A lamp head needs a clear cover over its LEDs that lets their light out and keeps rain and jets out. The front frame's opening, measured from its middle, is 78 x 58.5 mm with 9 mm corners. A tongue for a sensor cuts into it from above: 25.5 mm wide at its lower edge, y = -0.7, with flanks that spread 19° each way and 6 mm corners. The cover lies behind the frame's flat inner face, inside a fence that stands 2.2 mm outside the opening all round, and must seal there. A reflector bears on the cover's back edge and can sit up to 3 mm behind the frame. Expect years of sun and frost, and knocks of up to 35 N. The yearly need is 200,000.

Polycarbonate takes knocks in frost better than acrylic. Plain grades yellow and grow brittle in years of sun, so the cover needs a clear UV-stabilised one. Injection moulding between polished plates gives the U shape and both clear faces in one shot.

The cover is 1.5 mm thick and laps the frame by 2 mm, which leaves 0.2 mm to the fence. It is bedded in silicone, and if that lap were flat, pressing it home would squeeze the silicone out into view. So only a land 0.6 mm wide touches the frame next to the opening. Outside it a rebate 0.4 mm deep and 1.4 mm wide holds a bead of known thickness. The gate sits on the outer edge, where the frame hides its mark.

The model, in CadQuery:

```python
"""Centre window."""

import math
import cadquery as cq

OPENING_W, OPENING_H, OPENING_R = 78, 58.5, 9
TONGUE_W, TONGUE_Y, TONGUE_ANGLE, TONGUE_R = 25.5, -0.7, 19, 6
LAP = 2
WINDOW_T = 1.5
WINDOW_LAND, WINDOW_BOND = 0.6, 0.4  # the sealant lies in a rebate outside this land


def tan(angle):
    return math.tan(math.radians(angle))


def grown(shape, by):
    """The shape offset outward."""
    return cq.Workplane("XY").add(shape.reset().wires().vals()).toPending().offset2D(by)


def centre_opening():
    x, y = OPENING_W / 2, OPENING_H / 2
    top = TONGUE_W / 2 + (y - TONGUE_Y) * tan(TONGUE_ANGLE)
    points = [
        (-x, -y),
        (x, -y),
        (x, y),
        (top, y),
        (TONGUE_W / 2, TONGUE_Y),
        (-TONGUE_W / 2, TONGUE_Y),
        (-top, y),
        (-x, y),
        (-x, -y),
    ]
    return (
        cq.Sketch()
        .polygon(points)
        .vertices("not (<X or >X)")
        .fillet(TONGUE_R)
        .reset()
        .vertices("<X or >X")
        .fillet(OPENING_R)
        .reset()
    )


opening = centre_opening()

land = grown(opening, WINDOW_LAND).extrude(WINDOW_BOND)
plate = grown(opening, LAP).extrude(WINDOW_T - WINDOW_BOND).translate((0, 0, WINDOW_BOND))

result = plate.union(land)
```
